- Insulates one coil side from the steel of its slot in a servo motor's stator.
- Slot, measured from the motor axis: 2.66 mm wide at its narrow end, radius 19.3; straight flanks widen to a round bottom of 2.01 mm radius centred at radius 24.6. The narrow end opens to the stator's bore through a mouth 1.5 mm wide. The stack is 84 mm long with sharp punched ends.
- Coil: 36 turns of 0.56 mm wire, on a 600 V DC link; it runs straight for 3 mm beyond the stack, then bends away from the slot.
- A closing wedge slides in at the narrow end and laps the inside of the flanks by about 2.5 mm.
- Fitted endwise before the coils; then impregnated with resin.
- Winding temperature up to 155 °C.
- 144,000 a year.

Every tenth of a millimetre here is lost to copper, so the liner is a film and not a moulding. It is 0.2 mm PPSU, cut and folded to a U. PPSU softens only well above 155 °C.

The U follows the slot's flanks and round bottom with 0.02 mm of play, so it slides in and lies flat when the wire presses on it. It stays open at the narrow end: the coil enters there, and the wedge then closes it by lapping the flanks.

The ends of the stack are where wire would touch steel first. The liner is therefore 90 mm long and stands 3 mm out at each end, past the punched edge and as far as the coil runs straight; where the coil bends, the wire is already 3 mm clear of the steel. How the film ages in the impregnating resin has to be tested.

The model, in CadQuery:

```python
"""Slot liner."""

from math import cos, radians, sin, tan
import cadquery as cq

SHEET = 0.5
SHEETS = 168
STACK_L = SHEET * SHEETS
SLOTS = 24
TOOTH_W = 2.4
SLOT_TOP = 19.3
SLOT_CENTRE = 24.6
SLOT_PITCH = 360 / SLOTS
SLOT_R = SLOT_CENTRE * sin(radians(SLOT_PITCH / 2)) - TOOTH_W / 2
FILM = 0.2
FILM_PLAY = 0.02
CUFF = 3


def polar(r, angle):
    return r * cos(radians(angle)), r * sin(radians(angle))


def slot_half_width(x, inset=0.0):
    half = radians(SLOT_PITCH / 2)
    return x * tan(half) - (TOOTH_W / 2 + inset) / cos(half)


def slot_section(inset=0.0, top=SLOT_TOP):
    """A round-bottomed slot along x, between two parallel-sided teeth."""
    (dx, y), narrow = polar(SLOT_R - inset, 90 + SLOT_PITCH / 2), slot_half_width(top, inset)
    return (
        cq.Workplane("XY")
        .moveTo(SLOT_CENTRE + dx, y)
        .lineTo(top, narrow)
        .lineTo(top, -narrow)
        .lineTo(SLOT_CENTRE + dx, -y)
        .threePointArc((SLOT_CENTRE + SLOT_R - inset, 0), (SLOT_CENTRE + dx, y))
        .close()
    )


length = STACK_L + 2 * CUFF
liner = (
    slot_section(FILM_PLAY, SLOT_TOP + FILM_PLAY)
    .extrude(length)
    .cut(slot_section(FILM_PLAY + FILM).extrude(length))
)

result = liner
```
